Ten survey boats a year get a dry equipment box on an aluminium deck. This part forms its port, front and aft sides; a separate flat wall closes starboard.

Datum: middle of the box on the deck; x aft, y starboard, z up.

- Surrounds a deck opening of 514 x 264 mm, watertight.
- The shut lid carries a 12 mm soft seal with its lower face at z = 88.8, from 508 x 258 to 531 x 281 mm in plan. Sink it by 25 to 35%.
- Lid skirts hang to z = 62.
- Latches, middle of port and front: 3 mm rivets at z = 31 and 45, M5 at z = 11.
- Tray ledge, port: M5 at x = ±248, z = 14.
- Lid stays, both ends: 3 mm rivets at y = 26 and 54, z = 70; 60 N pull each.
- Aft: M16 stop button at y = 70, z = 44; M12 switch at y = 32, z = 17; a breather, sheltered from spray.

Every corner joint in a box is a possible leak. Folding three sides from one strip leaves two upright seams instead of four, both at the starboard wall. I use 1.5 mm 5052-H32, laser cut with all its holes and bent twice, because it welds to the deck.

In plan the part is 526 x 276 mm. Its inner faces stand 4.5 mm outside the deck opening, which leaves a ledge for a weld from inside. The top edge then falls within the lid's seal all round.

The walls are 92.4 mm high, so they sink 3.6 mm into the seal, or 30%. An error of 0.6 mm either way stays within the 25 to 35% asked for.

The breather is a 6 mm hole at y = 100, z = 78 in the aft wall, behind the skirt. Button and switch holes have 0.2 mm of play on their threads. Holes for the latches and the ledge are 3.1 and 5.5 mm.

CAD program (FreeCAD, mm):

```python
"""Box wall. The port wall and both end walls, welded to the deck from inside. The top edge of all walls is filed round, but drawn square"""

import FreeCAD as App
import Part
from FreeCAD import Vector

SHEET = 1.5
BEND_R = 1.5
CLEARANCE = {3: 3.4, 4: 4.5, 5: 5.5, 6: 6.6}
RIVET_HOLE = 3.1
BOX_L = 526
BOX_W = 276
BOX_SHEET, LID_SHEET = SHEET, 1.2
LID_TOP = 102
GASKET_T = 12
GASKET_SQUEEZE = 3.6
WALL_H = LID_TOP - LID_SHEET - GASKET_T + GASKET_SQUEEZE
WALL_SCREWS = [(-248, 14), (0, 11), (248, 14)]  # along the box from its middle, and height
STRAP_SCREW_Z = WALL_SCREWS[1][1]
VENT_AT, VENT_D = (100, 78), 6  # y and height in the aft wall, under the skirt
STOP_AT = (70, 44)
STOP_THREAD = 16
SWITCH_AT = (32, 17)
SWITCH_THREAD = 12
STAY_WALL_AT = (40, 54)
STAY_RIVETS = [(-14, 16), (14, 16)]
LATCH_RIVETS_Z = (31, 45)


def arch(width, depth, radius, y):
    """A block as high as the wall that starts at y, with its two upright edges there rounded."""
    block = Part.makeBox(width, depth, WALL_H, Vector(-width / 2, y, 0))
    corners = [
        e for e in block.Edges
        if abs(e.CenterOfMass.y - y) < 0.01 and abs(e.CenterOfMass.z - WALL_H / 2) < 0.01
    ]
    return block.makeFillet(radius, corners)


def channel(width, depth, y, thickness=SHEET, radius=BEND_R):
    """A sheet with both ends folded towards +y."""
    outside = arch(width, depth, radius + thickness, y)
    inside = arch(width - 2 * thickness, depth, radius, y + thickness)
    return outside.cut(inside)


def bore(plane, places, diameter, depth):
    """Cutters for round holes that reach depth to each side of the plane."""
    normal = plane.Rotation.multVec(Vector(0, 0, 1))
    return [
        Part.makeCylinder(diameter / 2, 2 * depth, plane.multVec(Vector(x, y, -depth)), normal)
        for x, y in places
    ]


# Planes of the walls: local y is up
along_x = App.Rotation(Vector(1, 0, 0), 90)  # local x along x, normal -y
along_y = App.Rotation(Vector(1, 1, 1), 120)  # local x along y, normal +x
port = App.Placement(Vector(0, -BOX_W / 2, 0), along_x)
front = App.Placement(Vector(-BOX_L / 2, 0, 0), along_y)
middle = App.Placement(Vector(0, 0, 0), along_y)
aft = App.Placement(Vector(BOX_L / 2, 0, 0), along_y)

wall = channel(BOX_L, BOX_W, -BOX_W / 2, BOX_SHEET)

holes = bore(port, WALL_SCREWS, CLEARANCE[5], 2 * SHEET)
holes += bore(front, [(0, STRAP_SCREW_Z)], CLEARANCE[5], 2 * SHEET)
holes += bore(aft, [VENT_AT], VENT_D, 2 * SHEET)
holes += bore(aft, [STOP_AT], STOP_THREAD + 0.2, 2 * SHEET)
holes += bore(aft, [SWITCH_AT], SWITCH_THREAD + 0.2, 2 * SHEET)
stay_rivets = [(STAY_WALL_AT[0] + y, STAY_WALL_AT[1] + z) for y, z in STAY_RIVETS]
holes += bore(middle, stay_rivets, RIVET_HOLE, BOX_L)  # under the skirt
for face in (port, front):
    holes += bore(face, [(0, z) for z in LATCH_RIVETS_Z], RIVET_HOLE, 2 * SHEET)

result = wall.cut(holes)
Part.show(result)
```
